- One of four carriers on a granulator's rotor; this one holds the outer half of three knives. One per machine, 40 a year.
- Datum: rotor axis and the carrier's mid-plane.
- Sits on a 130 mm shaft.
- Three knives at 120 degrees, 22 mm thick and 100 mm wide, with their edges at radius 210. Each seat runs inward and back from the edge at 50 degrees to the tangent, and is skewed by 2 degrees about the knife's middle, 100 mm inboard.
- Each knife is held here by two M16 screws, 64 mm behind the edge and, measured along the skewed knife, 77 and 123 mm from its middle. At the seat that is 21.6 mm inboard and 24.4 mm outboard of the mid-plane.
- An M8 setting screw in the knife's back, 11 mm above the seat, needs a stop 114 mm behind the edge. Its head is 13 mm across flats.
- Edge force up to 6.9 kN, pulling the knife off its seat; 474 rpm.
- Scrap must pass between the knives.

Three arms and a hub leave the rotor open, so scrap falls between the knives and is caught by the next row. I cut the star from 80 mm S355 plate, which leaves at least 15.6 mm from each screw's axis to the nearest face, and weld it to the shaft.

Welding pulls the arms out of place. The three seats and their stops are therefore milled afterwards, to 0.04 mm from the bore, so that knives preset in a gauge all land on one circle.

Each arm starts about 30 mm behind the edge, which keeps the cutting zone free. Behind the knife it rises about 21 mm above the seat and forms the stop for the setting screw's head. The M16 threads are 32 mm deep, twice the diameter, because the cut loads them in tension. At its narrowest the hub keeps 28 mm round the bore.

CAD program (CadQuery, mm):

```python
"""Right outer star."""

import math
import cadquery as cq


def turned(point, angle, origin=(0, 0)):
    c, s = math.cos(math.radians(angle)), math.sin(math.radians(angle))
    return (origin[0] + point[0] * c - point[1] * s, origin[1] + point[0] * s + point[1] * c, *point[2:])


PITCH = {4: 0.7, 5: 0.8, 6: 1, 8: 1.25, 10: 1.5, 12: 1.75, 16: 2, 20: 2.5}
SIDES = (1, -1)  # right, left
CUT_R = 210
ROWS = 3
KNIFE_L = 396
KNIFE_T = 22
KNIFE_X = 198.5
KNIFE_LEAN = 50
KNIFE_SKEW = 2
KNIFE_BOLT_S = 64
KNIFE_BOLT_PAIR = 46
KNIFE_SHOULDER = 114
STAR_T, STAR_STEP = 80, 200
KNIFE_BOLTS = [a * STAR_STEP / 2 + b * KNIFE_BOLT_PAIR / 2 for a in SIDES for b in SIDES]
STAR_ARM, STAR_ROOT = [(28, 34), (28, -18), (142, -18, 10)], (92, 88, 30)  # from the knife's edge; radius, angle, fillet
STAR_X = {"inner": KNIFE_X - STAR_STEP / 2, "outer": KNIFE_X + STAR_STEP / 2}
SHAFT_D = 130
STAR_BORE = SHAFT_D + 0.1


def tap(body, points, size, depth):
    """A blind thread; its core hole goes three pitches deeper."""
    thread = cq.Workplane("XZ").pushPoints(points).circle(size / 2).extrude(-depth)
    core = cq.Workplane("XZ").pushPoints(points).circle((size - PITCH[size]) / 2).extrude(-(depth + 3 * PITCH[size]))
    return body.union(thread).union(core)


def knife_seat(row, hand):
    """In the rotor: x runs from the middle of the edge along the seat, y into the star plate."""
    return (
        cq.Location((0, 0, 0), (0, 0, 1), row * 360 / ROWS)
        * cq.Location((CUT_R, 0, hand * KNIFE_X))
        * cq.Location((0, 0, 0), (1, 0, 0), hand * KNIFE_SKEW)
        * cq.Location((0, 0, 0), (0, 0, 1), 90 + KNIFE_LEAN)
    )


def star_corners():
    arm = [*[turned(p, 90 + KNIFE_LEAN, (CUT_R, 0)) for p in STAR_ARM], turned((STAR_ROOT[0], 0, STAR_ROOT[2]), STAR_ROOT[1])]
    return [turned(p, row * 360 / ROWS) for row in range(ROWS) for p in arm]


hand = 1
place = "outer"

corners = star_corners()
star = cq.Workplane("XY").polyline([c[:2] for c in corners]).close().extrude(STAR_T / 2, both=True)
for corner in corners:
    if len(corner) > 2:
        x, y, radius = corner
        star = star.edges("|Z").edges(cq.selectors.NearestToPointSelector((x, y, 0))).fillet(radius)
star = star.cut(cq.Workplane("XY").circle(STAR_BORE / 2).extrude(STAR_T / 2, both=True))

# knife seat with its bolt holes
bolts = [z for z in KNIFE_BOLTS if abs(hand * (KNIFE_X - STAR_X[place]) + z) < STAR_T / 2]
seat = (
    cq.Workplane("XY")
    .box(KNIFE_SHOULDER, 2 * KNIFE_T, KNIFE_L, centered=(False, False, True))
    .translate((0, -2 * KNIFE_T, 0))
)
seat = tap(seat, [(KNIFE_BOLT_S, z) for z in bolts], 16, 32)

for row in range(ROWS):
    location = cq.Location((0, 0, -hand * STAR_X[place])) * knife_seat(row, hand)
    star = star.cut(cq.Workplane(obj=seat.val().moved(location)))

result = star
```
